Design the lower body of a 1.9 kg tricopter that lives in an outdoor dock; 60 a year. Datum: body centre at foot level, x toward the tail.

- Front motors: 295 out, at ±117.7° from the tail. Their arms, ovals of 50 x 24 centred at z 128, fold down about level hinges with M3 bolts. Each hinge is 156 out at z 113, 32° off the arm's length toward the nose. A tongue 10 wide on the arm locks into the body, where a 4 x 25 pin from above goes through it.
- Tail: a plug with the tilting motor closes the body at x 226, axis at z 110. A screw from each side holds the plug at x 220, z 128. The tail leg screws on below, at x 184 and 196, z 91.
- Top: a round cover of radius 102 sits at z 141, screws at ±70, ±48. Four more come from below at ±52, ±48, into columns of the cover that end at z 108.
- Below: camera mount at z 80, screws at ±15, ±13.
- Inside: a 70 x 70 circuit board, three speed controllers 16 x 28, a radio, a forward lidar 26 wide.
- Under the tail, looking down: a flow sensor, its lead at x 92, and a beacon sensor 12 across at x 125.

Each motor lifts up to 10 N; one leg may take the whole 19 N at touchdown.

Motor positions decide how it flies, so belly, both arm roots and the tail boom are one piece. Sintered PA12 allows that with 2 mm walls and no tool; a mould for these hollows would need many slides.

The roots keep the arms' oval. With 19 N on one leg, the moment at the body is 19 x 180 = 3.4 N·m. Over a section modulus of 1,320 mm³ that is under 3 MPa.

Each root ends on the slanted hinge plane with two eyes for the bolt and a pocket for the tongue. The arm's eye that turns between them is 20 mm wide. Sintered faces can be 0.2 mm off, and four of them meet here, so for a gap of 20 mm the eye could be 0.8 mm too wide. The gap is therefore 21 mm, which leaves at least 0.2 mm. The bolt can't pull eyes this thick together, so stainless shim rings 3 x 6 on both sides of the arm's eye fill the gap to within 0.1 mm; without them the arm would be loose. The arm's hollows for the root's eyes end flush with them: the arm's designer is asked to make them 0.5 mm longer at each outer end. The seam's sharp point is cut to a small flat, as a feather edge would not form. Holes of 5 mm let the powder out.

The tail boom is 26 x 46 mm, taller than wide because the tail motor bends it upward.

Inside, bosses rise from the belly for board, cover and camera, and raised seats carry the speed controllers. A flat chin holds the lidar, and a flat pad below takes the camera mount.

CAD program (CadQuery, mm):

```python
"""Fuselage."""

import math
import cadquery as cq

UP = (0, 0, 1)
DOWN = (0, 0, -1)
OUT = (1, 0, 0)
SIDES = (1, -1)
CLEAR = {2: 2.4, 3: 3.4, 4: 4.5, 5: 5.5, 6: 6.6}  # ISO 273 clearance holes
PILOT = {2.2: 1.7, 2.9: 2.3, 3.9: 3.1}  # for thread-forming screws in PA12
PLAY = 0.25  # between sintered pieces that slide
BOARD_EDGE = 5
BEACON_X = 862
DRONE_X = 737
BODY_R = 102
BELLY_Z = 80
WAIST_Z = 141
WALL = 2
BODY_SCREWS = [(a * 70, b * 48) for a in SIDES for b in SIDES]
BELLY_SCREWS, BELLY_SEAT_Z = [(a * 52, b * 48) for a in SIDES for b in SIDES], (105, 108)
ARM_TURN = 117.7
ARM_Z = 128
ARM_W = 50
ARM_H = 24
ARM_END = 266
FOLD_R = 156
FOLD_SLANT = 32
FOLD_Z = 113
FOLD_KNUCKLE = (9, 10, 20)
EYE_PLAY = 0.5  # at each end of the arm's eye, for sintered faces that are off; shim rings fill it
TONGUE_UP, TONGUE_SPAN, TONGUE_W, ARM_WAY_Z = (14, 22), (-15, 17), 10, 123  # above the hinge and across the seam; it locks the spread arm
LOCK_PIN_AT = (25.7, -9)
LOCK_PIN = (4, 25)
LOCK_BORE = 4.3
SEAM_GROOVE = (2, 0.6)
SEAM_TIP = 43  # along the hinge; the slanted seam's point ends in a flat, not in a feather edge
BOOM_END = 226
BOOM_W = 26
BOOM_Z = (94, 140)
TILT_Z = 110
LEG_T = 10
TAIL_LEG_SCREWS = (184, 196)
TAIL_PAD_Z = 91
FLIGHT_BOARD, FLIGHT_Z, ESC, ESC_R, ESC_Z = (70, 70), 108, (16, 28, 6), 58, 106
RADIO_Z = (92, 102)
SEEKER_X = BEACON_X - DRONE_X
SEEKER = (12, 14)
GIMBAL_SCREWS = [(x, s * 13) for x in (-15, 15) for s in SIDES]


def about(half):
    return -half, half


def corners(x, y, at=(0, 0)):
    return [(at[0] + a * x, at[1] + b * y) for a in SIDES for b in SIDES]


def on(z, points):
    return [(x, y, z) for x, y in points]


def block(x, y, z):
    corner = (min(x), min(y), min(z))
    return cq.Workplane("XY", origin=corner).box(
        abs(x[1] - x[0]), abs(y[1] - y[0]), abs(z[1] - z[0]), centered=False
    )


def boss(d, points, way, length):
    rods = [cq.Solid.makeCylinder(d / 2, length, cq.Vector(p), cq.Vector(way)) for p in points]
    return cq.Workplane(obj=cq.Compound.makeCompound(rods))


def turned(part, angle):
    return part.rotate((0, 0, 0), (0, 0, 1), angle)


def board_holes(size, at=(0, 0)):
    """At the corners, and in the middle of sides over 150 long."""
    x, y = size[0] / 2 - BOARD_EDGE, size[1] / 2 - BOARD_EDGE
    return corners(x, y, at) + [(at[0], at[1] + s * y) for s in SIDES if size[0] > 150]


def fold_plane():
    """On the left arm's seam: z along the hinge's axis, y toward the outer arm."""
    slant = math.radians(FOLD_SLANT)
    return cq.Plane(origin=(FOLD_R, 0, FOLD_Z), xDir=UP, normal=(math.cos(slant), math.sin(slant), 0))


def arm_bar(start, end, depth=0.0):
    return (
        cq.Workplane("YZ", origin=(start, 0, 0))
        .center(0, ARM_Z)
        .ellipse(ARM_W / 2 - depth, ARM_H / 2 - depth)
        .extrude(end - start)
    )


def at_seam(up, span, along):
    """A block above the hinge, from span[0] to span[1] across the seam."""
    return cq.Workplane(obj=block(up, span, along).val().moved(cq.Location(fold_plane())))


def eye_spans(play=0.0):
    """The root's two eyes along the hinge, and the arm's between them with play at each end."""
    _, inner, outer = FOLD_KNUCKLE
    inner += play
    return [(-outer, -inner), (inner, outer)], [(-inner, inner)]


def arm_half():
    """The arm's root: hollow, but solid round the tongue, with a groove along the seam."""
    width, depth = SEAM_GROOVE
    groove = at_seam((TONGUE_UP[0] - 5, 40), about(width), about(100)).cut(arm_bar(70, ARM_END, depth))
    hollow = (
        arm_bar(70, ARM_END, WALL)
        .intersect(at_seam((-50, 50), (-405, -5), (-350, 350)))
        .cut(at_seam((0, 40), about(TONGUE_SPAN[1] + 3), about((TONGUE_W + 7) / 2)))
    )
    up = ARM_Z - FOLD_Z
    return (
        arm_bar(70, ARM_END)
        .cut(at_seam((-50, 50), (-0.05, 400), (-350, 350)))
        .cut(hollow)
        .cut(groove)
        .cut(at_seam((up - ARM_H / 2, up + ARM_H / 2), about(5), (SEAM_TIP, SEAM_TIP + 10)))
    )


def arm_root():
    """The root with its hinge eyes along the seam, and room for the outer arm's."""
    d, plane = FOLD_KNUCKLE[0], fold_plane()
    own, other = eye_spans(EYE_PLAY)
    root = arm_half()
    for a, b in other:
        root = root.cut(boss(d + 0.6, [plane.toWorldCoords((0, 0, a))], plane.zDir, b - a))
    for a, b in own:
        eye = (
            cq.Workplane(plane)
            .workplane(offset=a)
            .moveTo(0, -d / 2)
            .lineTo(7, -9)
            .lineTo(7, -0.3)
            .lineTo(math.sqrt((d / 2) ** 2 - 0.3**2), -0.3)
            .threePointArc((0, d / 2), (0, -d / 2))
            .close()
            .extrude(b - a)
        )
        root = root.union(eye)
    lock = [plane.toWorldCoords((*LOCK_PIN_AT, 0))]
    return (
        root.cut(boss(3.2, [plane.toWorldCoords((0, 0, -30))], plane.zDir, 60))
        .cut(boss(5, [plane.toWorldCoords((ARM_Z - FOLD_Z, 0, 17))], plane.yDir * -1, 12))  # lets the powder out
        .cut(boss(6, [(FOLD_R - 30, 0, ARM_WAY_Z)], OUT, 60))  # for the motor's leads
        .cut(
            at_seam(
                (TONGUE_UP[0] - PLAY, TONGUE_UP[1] + PLAY),
                (TONGUE_SPAN[0] - 2 * PLAY, 1),
                about(TONGUE_W / 2 + PLAY),
            )
        )
        .cut(boss(LOCK_BORE, lock, DOWN, LOCK_PIN[1]))
        .cut(boss(7.6, lock, UP, 5))
    )


def belly(depth):
    r, h = BODY_R - depth, WAIST_Z - BELLY_Z - 1 - depth
    bowl = (
        cq.Workplane("XZ")
        .moveTo(0, WAIST_Z - h)
        .ellipseArc(r, h, -90, 0)
        .lineTo(0, WAIST_Z)
        .close()
        .revolve(360, (0, 0, 0), (0, 1, 0))
    )
    return turned(bowl, 90)


def boom(start, depth=0.0):
    return (
        block((start, BOOM_END), about(BOOM_W / 2 - depth), (BOOM_Z[0] + depth, BOOM_Z[1] - depth))
        .edges("|X")
        .fillet(9 - depth)
    )


def bulkhead_screws():
    return [(BOOM_END - 6, s * BOOM_W / 2, TILT_Z + 18) for s in SIDES]


def make_fuselage():
    left = turned(arm_root(), ARM_TURN)

    fittings = (
        boss(8, on(WAIST_Z, BODY_SCREWS), DOWN, 50)
        .union(boss(7, on(FLIGHT_Z, board_holes(FLIGHT_BOARD)), DOWN, 50))
        .union(boss(10, on(BELLY_SEAT_Z[1], BELLY_SCREWS), DOWN, 30))
        .union(boss(7, on(BELLY_Z, GIMBAL_SCREWS), UP, RADIO_Z[0] - BELLY_Z))
    )
    esc_half = (ESC[0] - 4) / 2
    esc_seat = block((ESC_R - esc_half, ESC_R + esc_half), about((ESC[1] - 8) / 2), (ESC_Z - 30, ESC_Z))
    for turn in (ARM_TURN, -ARM_TURN, 0):
        fittings = fittings.union(turned(esc_seat, turn))

    chin = (
        cq.Workplane("XZ")
        .polyline([(-92, 116), (-85, 90), (-40, 88), (-40, 116)])
        .close()
        .extrude(17, both=True)
        .edges(cq.selectors.NearestToPointSelector((-85, 0, 90)))
        .fillet(3)
    )

    body = (
        belly(0)
        .union(left)
        .union(left.mirror("XZ"))
        .union(boom(55))
        .union(boss(56, [(0, 0, BELLY_Z)], UP, 6))
        .union(chin)
        .union(block((TAIL_LEG_SCREWS[0] - 5, BOOM_END), about(LEG_T / 2 + 2), (TAIL_PAD_Z, BOOM_Z[0] + 2)))
        .cut(belly(WALL).cut(fittings))
        .cut(boom(72, WALL))
    )
    for s in SIDES:
        body = body.cut(turned(arm_bar(70, 110, WALL + 1), s * ARM_TURN))

    body = (
        body.cut(block((-95, -72), about(13.1), (95, 107.1)))  # lidar
        .cut(boss(5, [(-75, 0, 102)], OUT, 16))
        .cut(boss(5, [(92, 0, BOOM_Z[0])], UP, WALL))
        .union(boss(SEEKER[0] + 4, [(SEEKER_X, 0, BOOM_Z[0] + 1)], UP, 7))
        .cut(boss(SEEKER[0] + 0.2, [(SEEKER_X, 0, BOOM_Z[0])], UP, 8))
        .cut(boss(6, [(24, 0, BELLY_Z)], UP, 10))
        .cut(boss(CLEAR[3], on(BELLY_SEAT_Z[1], BELLY_SCREWS), DOWN, 5))
        .cut(boss(6.4, on(BELLY_SEAT_Z[0], BELLY_SCREWS), DOWN, 20))
        .cut(boss(PILOT[2.9], on(WAIST_Z, BODY_SCREWS), DOWN, 10))
        .cut(boss(PILOT[2.9], on(FLIGHT_Z, board_holes(FLIGHT_BOARD)), DOWN, 10))
        .cut(boss(PILOT[2.9], on(BELLY_Z, GIMBAL_SCREWS), UP, 10))
        .union(boss(8, [(x, 0, BOOM_Z[0]) for x in TAIL_LEG_SCREWS], UP, 6))
        .cut(boss(PILOT[2.9], [(x, 0, TAIL_PAD_Z) for x in TAIL_LEG_SCREWS], UP, 10))
    )
    for p in bulkhead_screws():
        body = body.cut(boss(CLEAR[2], [p], (0, -p[1], 0), WALL))
    return body


result = make_fuselage()
```
